Design the double-acting piston for the air cylinder of a vacuum gate valve. Heights are from the cylinder floor with the piston down.

- Cylinder: 125 mm bore. The piston stops on the floor and, 76.5 mm higher, against a ring on the cap, 40 to 60 mm in diameter. Floor and ring are 108.5 mm apart.
- A bush collar 31 mm across stands 2 mm above the floor.
- An air port in the wall reaches up to 11.9 mm. The piston's seal must not touch it.
- Shaft: 19.96 mm up to a shoulder at 14 mm, then M16 × 1.5 up to 43 mm. It carries its own O-ring at 8.6 mm, which needs a 20 mm bore round it.
- A ring magnet, 122 × 110 × 5 mm, works the end switches through the wall. Its middle must lie at 6.5 mm.
- Air at 6.9 bar gives 8.5 kN down and 8.3 kN up.
- Below 65 °C; 11,000 cycles between overhauls; 60 a year.

The two stops and the stroke set the length: 108.5 − 76.5 = 32 mm. The piston is turned from 6061-T6, which is light and does not disturb the magnet's field.

- **Hub:** 45 mm across and 4 mm high, it is all that rests on the floor, so air can spread under the rest. A 32 mm recess clears the bush collar. The remaining ring bears 8,470 / 786 = 11 MPa.
- **Magnet seat:** a 110 mm step from 4 to 9 mm puts the magnet's middle at 6.5 mm.
- **Seal:** its groove starts at 12 mm, just above the port. A 5.3 mm cord in 4.5 mm of depth is squeezed 15%, enough for a moving air seal.
- **Guide ring:** a groove of 122 mm diameter takes a strip 1.5 mm thick. It keeps the 124.4 mm body, which has 0.3 mm of room all round, off the cylinder wall.
- **Shaft joint:** a 20 mm socket holds the shaft's O-ring. The piston screws home on the shoulder, and the thread above is left for a jam nut. Two 6 mm holes, 80 mm apart, take a pin spanner.

The model, in OpenSCAD:

```openscad
// Piston.

$fn = 192;

EDGE = 0.5;  // broken edges
LEAD = 1.5;  // lead-ins for seals
CYLINDER_D = 125;
SHAFT_D = 20;
COLLAR_D = 31;
COLLAR_T = 2;
PISTON_D = 124.4;
PISTON_T = 28;
HUB_D = 45;
HUB_H = 4;
SOCKET_H = 14;
PISTON_H = HUB_H + PISTON_T;
MAGNET_BORE = 110;
MAGNET_T = 5;
PISTON_GROOVE_D = 116;
PISTON_GROOVE_Z = 12;
PISTON_GROOVE_W = 6.4;
// guide ring
BAND_D = 122;
BAND_W = 6;
BAND_Z = 21;
SPANNER_D = 6;
SPANNER_DEPTH = 8;
SPANNER_SPAN = 80;
SHAFT_THREAD = 16;
eps = 0.01;

// A ring about the z axis, from z upward.
module ring(outer, inner, z, height) {
    rotate_extrude()
        translate([inner / 2, z])
            square([(outer - inner) / 2, height]);
}

// Hub, magnet seat and piston disc, with the disc's rims broken.
module body() {
    disc_z = HUB_H + MAGNET_T;
    rotate_extrude()
        polygon([
            [0, 0],
            [HUB_D / 2, 0],
            [HUB_D / 2, HUB_H],
            [MAGNET_BORE / 2, HUB_H],
            [MAGNET_BORE / 2, disc_z],
            [PISTON_D / 2 - EDGE, disc_z],
            [PISTON_D / 2, disc_z + EDGE],
            [PISTON_D / 2, PISTON_H - EDGE],
            [PISTON_D / 2 - EDGE, PISTON_H],
            [0, PISTON_H]
        ]);
}

// Collar recess, lead-in, shaft socket and thread hole.
module bore() {
    collar_z = COLLAR_T + EDGE;
    rotate_extrude()
        polygon([
            [0, -eps],
            [COLLAR_D / 2 + EDGE, -eps],
            [COLLAR_D / 2 + EDGE, collar_z],
            [SHAFT_D / 2 + LEAD, collar_z],
            [SHAFT_D / 2, collar_z + LEAD],
            [SHAFT_D / 2, SOCKET_H],
            [SHAFT_THREAD / 2, SOCKET_H],
            [SHAFT_THREAD / 2, PISTON_H + eps],
            [0, PISTON_H + eps]
        ]);
}

difference() {
    body();
    ring(CYLINDER_D, PISTON_GROOVE_D, PISTON_GROOVE_Z, PISTON_GROOVE_W);
    ring(CYLINDER_D, BAND_D, BAND_Z, BAND_W);
    bore();
    for (x = [-SPANNER_SPAN / 2, SPANNER_SPAN / 2])
        translate([x, 0, PISTON_H - SPANNER_DEPTH])
            cylinder(d = SPANNER_D, h = SPANNER_DEPTH + eps);
}
```
